- One of two equal sides of a dumper's lifting arm.
- Datum: the arm's pivot, with the arm fully raised; x to the rear, z up.
- Nose pivot at (-874, 526). Lift cylinder's eye at (-519, 106), its foot at (74, -184).
- Pivot and nose housings are 54 mm across, the eye's collar 50.
- Folded webs, 170 mm wide, join the two sides from 764 to 359 mm ahead of the pivot.
- A link plate moves parallel to the arm, 51 mm outside each side. With the arm raised, its lower edge runs from (-634, 12) to (-248, 97).
- The arm swings down 60°. A beam under the skip then rests on both sides at (-391, 171) with about 5 kN.
- Worst load on the pair: 11 kN m of bending with 81 kN of pull, 290 mm ahead of the pivot.
- The cylinder's rod should be visible from the side.
- Outdoors, muddy; 300 needed a year.

The three pins and the resting point don't lie on one line, so the side becomes an S. Cut from plate, that shape costs no more than a straight bar. I use 10 mm S355, laser cut, with the housings and webs welded in.

The critical place has no webs: 290 mm ahead of the pivot. There the plate is about 150 mm deep. Two cheeks give 2 × 10 × 150² / 6 = 75,000 mm³, so bending is 147 MPa and the pull adds 27. That is half of yield.

The holes are 54.3 and 50.3 mm, 0.3 over the housings, so these drop in before welding. The edge at the resting point lies within 5° of level when the arm is down, so the beam sits on it squarely. A 40 mm window at (-364, 30) lies on the cylinder's line. A 64 mm window further forward, at (-438, 56), would mostly fail to show the rod: the link covers the upper half of that place with the arm raised, and all of it from halfway down. The raised link clears the 40 mm window by 20 mm, and the inside corner of 120 mm radius beside it carries about 156 MPa, less than the critical place. Even here the rod shows only in the upper half of the swing: by halfway down the barrel has slid behind the window, and further down the link covers it. Inside corners have large radii, 65 mm at the elbow. Two short slots stand near the elbow.

The part in FreeCAD (millimetres):

```python
"""Arm cheek, in the dumper's coordinates: the arm's pivot lies at ARM_PIN, not at the origin."""

import math
import FreeCAD as App
import Part
from FreeCAD import Vector

FIT_UP = 0.3  # play of a boss in the hole that it is welded into
ARM_PIN = (494, 956)
LIFT_REACH = (-874, 526)
NOSE_PIN = (ARM_PIN[0] + LIFT_REACH[0], ARM_PIN[1] + LIFT_REACH[1])
LIFT_EYE = (-25, 1062)
BOSS_D = 54
COLLAR_D = 50
CHEEK_T = 10
ARM_CHEEK = [(550, 895, 55), (550, 1020, 55), (180, 1012, 120), (84, 1152, 200), (-38, 1459, 70), (-239, 1501, 200), (-440, 1556, 48), (-432, 1412, 52), (-169, 1389, 100),
             (-84, 1392, 65), (-70, 1213, 200), (-84, 975, 90), (85, 858, 170), (250, 862, 300)]
ARM_WINDOW, ARM_WINDOW_D = (130, 986), 40  # on the lift cylinder's line, 20 clear of the raised link
ARM_SLOTS, ARM_SLOT = [(-56, 1412), (-40, 1418)], (26, 8, 3.5, 108)


def polar(centre, radius, angle):
    return (centre[0] + radius * math.cos(math.radians(angle)), centre[1] + radius * math.sin(math.radians(angle)))


def heading(a, b):
    return math.degrees(math.atan2(b[1] - a[1], b[0] - a[0]))


def swung(point, angle, to=(0, 0)):
    """A point turned about the origin and then carried to a place; a corner keeps its radius."""
    return (*polar(to, math.hypot(*point[:2]), heading((0, 0), point) + angle), *point[2:])


def toward(a, b, length):
    return polar(a, length, heading(a, b))


def on_side(point):
    """A point (x, z) on the plate's side at -y."""
    return Vector(point[0], -CHEEK_T / 2, point[1])


def contour(corners):
    """A closed outline of straight edges, with each corner rounded to its radius."""
    ends = []
    for before, corner, after in zip([corners[-1], *corners], corners, [*corners[1:], corners[0]]):
        radius, half = corner[2], math.radians(abs(turn_at([before, corner, after], 1)) / 2)
        setback = radius * math.tan(half)
        start, end = toward(corner, before, setback), toward(corner, after, setback)
        chord_middle = ((start[0] + end[0]) / 2, (start[1] + end[1]) / 2)
        ends.append((start, toward(corner, chord_middle, radius / math.cos(half) - radius), end))
    edges = []
    for (start, middle, end), (following, *_) in zip(ends, ends[1:] + ends[:1]):
        edges.append(Part.Arc(on_side(start), on_side(middle), on_side(end)).toShape())
        edges.append(Part.LineSegment(on_side(end), on_side(following)).toShape())
    return Part.Wire(edges)


def blank(outline, holes=(), windows=()):
    """A plate: its outline, less round holes (centre, diameter) and windows."""
    through = Vector(0, CHEEK_T, 0)
    plate = Part.Face(contour(outline)).extrude(through)
    cutters = [Part.Face(contour(window)).extrude(through) for window in windows]
    cutters += [Part.makeCylinder(d / 2, CHEEK_T, on_side(centre), Vector(0, 1, 0)) for centre, d in holes]
    return plate.cut(cutters)


def oblong(centre, length, width, radius=0, angle=0):
    return [swung((a * length / 2, b * width / 2, radius), angle, centre) for a, b in ((-1, -1), (1, -1), (1, 1), (-1, 1))]


def drilled(points, d):
    return [(p, d) for p in points]


def turn_at(path, k):
    return (heading(path[k], path[k + 1]) - heading(path[k - 1], path[k]) + 180) % 360 - 180


COLLAR_HOLE, BOSS_HOLE = COLLAR_D + FIT_UP, BOSS_D + FIT_UP

cheek = blank(ARM_CHEEK, [*drilled((ARM_PIN, NOSE_PIN), BOSS_HOLE), (LIFT_EYE, COLLAR_HOLE), (ARM_WINDOW, ARM_WINDOW_D)], [oblong(p, *ARM_SLOT) for p in ARM_SLOTS])

result = cheek
Part.show(result)
```
